- **Role:** the output shaft of a small ball differential that drives a watch's power-reserve hand.
- **Datum:** rear face of the main plate, distances to the rear.
- **Bearings:** 0.6 mm holes in the plate (ahead of 0) and in a bridge from 4.25 to 5.05.
- **On the shaft, front to rear:** a push-on friction spring with a 0.8 eye, at 0.62 to 0.70; a loose wheel with a 1.0 bore, 1.0 to 1.3; the ball carrier with a 1.1 bore, 1.8 to 2.3, which must turn with the shaft; a second loose wheel with a 1.2 bore, 2.8 to 3.2.
- **Output:** a 35-tooth wheel, module 0.3, 6.24 mm away, from 3.75 to 4.05.
- **Loads:** the spring presses with 0.6 N; the balls slip at a few tenths of a newton millimetre.
- **Volume:** 50 a year.

Four pieces have to be threaded on from the front, so the shaft gets thinner that way: 1.16 for the rear wheel, 1.11 for a press in the carrier, 0.96 for the front wheel and 0.81 for the friction spring. Each piece passes the seats ahead of its own.

The 35-tooth wheel has a pitch radius of 5.25. That leaves 0.99, which is six leaves shifted outward by 0.3 module. The leaves run from 3.2 to 4.16 mm, so they span the output wheel, and their front end is the shoulder for the rear loose wheel.

The shaft is turned from 42CrMo4 steel in one piece and hobbed. The steps on both sides of the leaves are thinner than the 1.23 root circle, so the hob runs out freely.

The 0.56 pivots turn in 0.6 holes, with 0.08 mm of endshake between the shoulders.

CAD program (OpenSCAD, mm):

```openscad
// Carrier pinion; z points to the front, and the main plate's rear face, the brief's datum, is at z = -1.

$fn = 96;
EPS = 0.01;

PLAY = 0.04;  // off a running shaft
TIGHT = 0.01; // on a pressed one
GAP = 0.05;   // between faces
THIN = 0.3;   // thickness of the front loose wheel
MODULE = 0.3;
PRESSURE = 20;
BACKLASH = 0.03;
LEAVES = 6;
SHIFT = 0.3;
PITCH_R = MODULE * (LEAVES / 2 + SHIFT);
TIP_R = PITCH_R + MODULE * (1 - SHIFT / 2);

PLATE_T = 1;
BRIDGE_Z = -5.25;
BRIDGE_T = 0.8;
BRIDGE_BACK = BRIDGE_Z - BRIDGE_T;
FRONT_END = -PLATE_T - PLAY;
BACK_END = BRIDGE_Z + PLAY;
RUNNING_Z = -2.3;
WIND_Z = -4.2;
PIVOT = 0.6;
ARBOR = 1;
SEAT = 1.1;
BUSH = 1.2;
WIND_T = 0.4;
WIND_FRONT = WIND_Z + WIND_T;
STUD_D = 0.8;

function polar(r, angle) = r * [cos(angle), sin(angle)];

// Points of the arc from a through b to c, less than half a turn.
function arc(a, b, c, n = 24) =
    let (
        u = b - a,
        v = c - a,
        centre = a + [v.y * (u * u) - u.y * (v * v), u.x * (v * v) - v.x * (u * u)] / (2 * cross(u, v)),
        p = a - centre,
        q = c - centre,
        start = atan2(p.y, p.x),
        sweep = atan2(cross(p, q), p * q)
    )
    [for (i = [0:n]) centre + polar(norm(p), start + sweep * i / n)];

module gear_teeth() {
    root = PITCH_R - 1.25 * MODULE;
    tip = TIP_R;
    thick = ((PI / 2 + 2 * SHIFT * tan(PRESSURE) - BACKLASH / MODULE) / LEAVES + tan(PRESSURE)) * 180 / PI - PRESSURE;
    flank = [
        for (r = [root, (root + tip) / 2, tip])
            let (roll = acos(min(1, MODULE * LEAVES / 2 * cos(PRESSURE) / r)))
            [r, thick - tan(roll) * 180 / PI + roll]
    ];
    polygon([
        for (k = [0:LEAVES - 1], side = [-1, 1])
            let (p = [for (f = flank) polar(f[0], k * 360 / LEAVES + side * f[1])])
            each (side < 0 ? arc(p[0], p[1], p[2]) : arc(p[2], p[1], p[0]))
    ]);
}

// A stepped round piece from the front backward: where each step starts, and its diameter.
module turned(steps, end) {
    last = len(steps) - 1;
    rotate_extrude()
        polygon([
            [0, steps[0][0]],
            for (i = [0:last])
                let (r = steps[i][1] / 2, bottom = i < last ? steps[i + 1][0] : end)
                each [[r, steps[i][0]], [r, bottom]],
            [0, end]
        ]);
}

union() {
    turned([
        [-0.2, PIVOT - PLAY],
        [FRONT_END, STUD_D + TIGHT],
        [RUNNING_Z + THIN + GAP, ARBOR - PLAY],
        [RUNNING_Z - GAP, SEAT + TIGHT],
        [WIND_FRONT + 0.2, BUSH - PLAY],
        [WIND_Z - EPS, ARBOR], // steps down inside the pinion
        [BACK_END, PIVOT - PLAY]
    ], end = BRIDGE_BACK + 0.1);

    // Carrier pinion
    translate([0, 0, BACK_END + GAP])
        linear_extrude(height = WIND_Z - BACK_END - GAP)
            gear_teeth();
}
```
